Three antennas have to be held at the tail of a small quadcopter, on two round posts 3.5 mm across and 20 mm apart between plates with a 23 mm gap. Two are video antennas of 2.2 g with 3.0 mm stems, to lean 28° outwards and 27° back; their 1.13 mm leads carry plugs that don't pass a hole of the stem's size. The third lies across the craft, a 54 mm bar with 1.1 mm whips and a soft sleeve, 3.4 mm across and 21 mm long, in its middle. All three leads run forward between the posts, and the rear propellers begin 16 mm from the midplane, where their blades run 17 to 20 mm above the bottom plate. Both plates end no more than 3 mm behind the posts' centres. Nothing may work loose in vibration or from -10 to 40 °C, and the order is for 500 a year.

Sockets at compound angles, slits and snap loops in one piece suit powder printing, here in PA12.

It is pushed down the posts on two sleeves. Their bores are reamed to 3.4 mm, with a 0.8 mm slit so that they can spring and grip the posts by 0.1 mm. Printed straight to that size they wouldn't surely grip: powder printing scatters by about ±0.2 mm, so that a bore could come out at 3.6 mm and rattle on its post. The bores are therefore drawn at 3.0 mm, which leaves at least 0.2 mm to ream away after printing. The reamer has spiral flutes, which don't catch in the slit. A 1.6 mm wall joins them, with a 9 mm wide way for the leads.

Each video antenna has a 2.9 mm socket for its 3.0 mm stem. The plug can't go through, so a 1.5 mm slit runs the socket's full length: the lead is laid in sideways, then the stem is pushed home. A cable tie round the 5.6 mm socket draws it onto the stem.

The cross antenna snaps into two loops from below through a 2.7 mm opening. Their 3.1 mm bore squeezes the soft sleeve. The outer 1 mm of each loop passes only the whip, which stops the antenna sideways at both ends.

CAD program (CadQuery, mm):

```python
"""Tail mount."""

from math import radians, sqrt, tan
import cadquery as cq

BELLY = 4  # underside of the bottom plate
PLATE_T = 1.52
BAY = 23  # between bottom and top plate
DECK = BELLY + PLATE_T
REAR_POST = (10, 38)
POST_D = 3.5
SLEEVE_D, SLEEVE_GRIP, SLEEVE_SLIT, SLEEVE_LEAD_IN = 5.8, 0.1, 0.8, 0.4  # printed sleeves are slit, and spring onto their standoffs
SLEEVE_REAM = 0.4  # the bores are printed this much narrower, and reamed to 3.4
COVER_PLAY = 0.3  # round the printed pieces, where they don't grip
ANTENNA_ROOT = (8, 46.8, 25.9)  # mouth of the left socket
ANTENNA_SPREAD, ANTENNA_RAKE = 28, 27
ANTENNA_D = 3
ANTENNA_IN = 9
SOCKET_D = 5.6
SOCKET_GRIP, SOCKET_SLIT, SOCKET_SLIT_L = 0.1, 1.5, ANTENNA_IN + 3  # the 1.13 lead is laid in through the slit; the tie draws the socket onto the stem's jacket
T_AXIS = (45.2, 6.4)
T_SPAN = 54
T_SLEEVE = 3.4
T_LOOP_X, T_LOOP_W, T_LOOP_D, T_BARB = 9.5, 4, 6, 0.35
T_WHIP, T_GRIP, T_END_WALL = 1.1, 0.3, 1  # the loops squeeze the soft sleeve, and their outer walls pass only the whips
T_SLEEVE_HALF = T_LOOP_X + T_LOOP_W / 2 - T_END_WALL
TAIL_WAY_W, TAIL_WAY_TOP = 9, 20.5  # for the three antenna leads


def both_sides(points):
    return [(s * x, y) for x, y in points for s in (1, -1)]


def antenna_plane(side):
    """Its origin is the socket's mouth, its z the antenna's axis, its x points aft."""
    way = cq.Vector(side * tan(radians(ANTENNA_SPREAD)), tan(radians(ANTENNA_RAKE)), 1).normalized()
    aft = cq.Vector(side * 0.5, 1, 0)
    return cq.Plane(origin=(side * ANTENNA_ROOT[0], *ANTENNA_ROOT[1:]), xDir=aft - way * aft.dot(way), normal=way)


def sleeve_bore(towards):
    """The room in a sleeve that stands on the deck at the origin: bore, lead-in, and a slit in that direction."""
    bore = (POST_D - SLEEVE_GRIP) / 2
    lead_in = cq.Solid.makeCone(bore + SLEEVE_LEAD_IN, bore, 2 * SLEEVE_LEAD_IN)
    slit = (
        cq.Workplane()
        .box(SLEEVE_D / 2 + 0.3, SLEEVE_SLIT, BAY, centered=(False, True, False))
        .rotate((0, 0, 0), (0, 0, 1), towards)
    )
    return (
        cq.Workplane()
        .circle(bore - SLEEVE_REAM / 2)  # as printed; the lead-in fits the reamed bore
        .extrude(BAY)
        .union(cq.Workplane(obj=lead_in))
        .union(slit)
    )


post_x, post_y = REAR_POST
mount = (
    cq.Workplane(origin=(0, 0, DECK))
    .pushPoints(both_sides([REAR_POST]))
    .circle(SLEEVE_D / 2 + 0.2)
    .extrude(BAY - COVER_PLAY)
)

# back wall
wall = cq.Workplane(origin=(0, post_y + 1, DECK)).box(2 * post_x, 1.6, 24 - DECK, centered=(True, False, False))
mount = mount.union(wall)

# shelf under the antenna sockets
shelf = (
    cq.Workplane("YZ")
    .polyline([(post_y + 2, 13), (post_y + 7, 17.5), (post_y + 6, 21.5), (post_y + 2, 23)])
    .close()
    .extrude(7, both=True)
    .edges("|X and (not <Y)")
    .fillet(1)
    .edges("|X and <Y")
    .fillet(0.3)
)
mount = mount.union(shelf)

for side in (1, -1):
    socket = cq.Workplane(antenna_plane(side)).circle(SOCKET_D / 2).extrude(-(ANTENNA_IN + 1))
    # loop for the T antenna
    loop_plane = cq.Workplane("YZ", origin=(side * T_LOOP_X, 0, 0))
    web = (
        loop_plane
        .polyline([(post_y + 2, DECK), (T_AXIS[0], DECK), (T_AXIS[0], T_AXIS[1] + T_LOOP_D / 2 - 0.1), (post_y + 2, 12)])
        .close()
        .extrude(T_LOOP_W / 2, both=True)
    )
    loop = loop_plane.center(*T_AXIS).circle(T_LOOP_D / 2).extrude(T_LOOP_W / 2, both=True)
    mount = mount.union(socket).union(web.union(loop))

# the antenna snaps in from below
for bore, opening, half in ((T_SLEEVE - T_GRIP, T_SLEEVE - 2 * T_BARB, T_SLEEVE_HALF), (T_WHIP + COVER_PLAY, T_WHIP + COVER_PLAY, T_SPAN / 2)):
    lip = -sqrt(bore**2 - opening**2) / 2  # where the opening meets the bore
    channel = (
        cq.Workplane("YZ", origin=(0, *T_AXIS))
        .moveTo(-opening / 2, -T_LOOP_D)
        .lineTo(-opening / 2, lip)
        .threePointArc((0, bore / 2), (opening / 2, lip))
        .lineTo(opening / 2, -T_LOOP_D)
        .close()
        .extrude(half, both=True)
    )
    mount = mount.cut(channel)

for side in (1, -1):
    plane = antenna_plane(side)
    stem = cq.Workplane(plane).circle((ANTENNA_D - SOCKET_GRIP) / 2).extrude(-(ANTENNA_IN + 7))
    slit = cq.Workplane(plane).center(SOCKET_D / 2, 0).rect(SOCKET_D, SOCKET_SLIT).extrude(-SOCKET_SLIT_L)
    mount = mount.cut(stem).cut(slit)

tail_way = (
    cq.Workplane(origin=(0, post_y, DECK))
    .box(TAIL_WAY_W, 4, 2 * (TAIL_WAY_TOP - DECK), centered=(True, False, True))
    .edges("|Y")
    .fillet(2)
)
mount = mount.cut(tail_way)

for x, y in both_sides([REAR_POST]):
    mount = mount.cut(sleeve_bore(-90).translate((x, y, DECK)))

result = mount
```
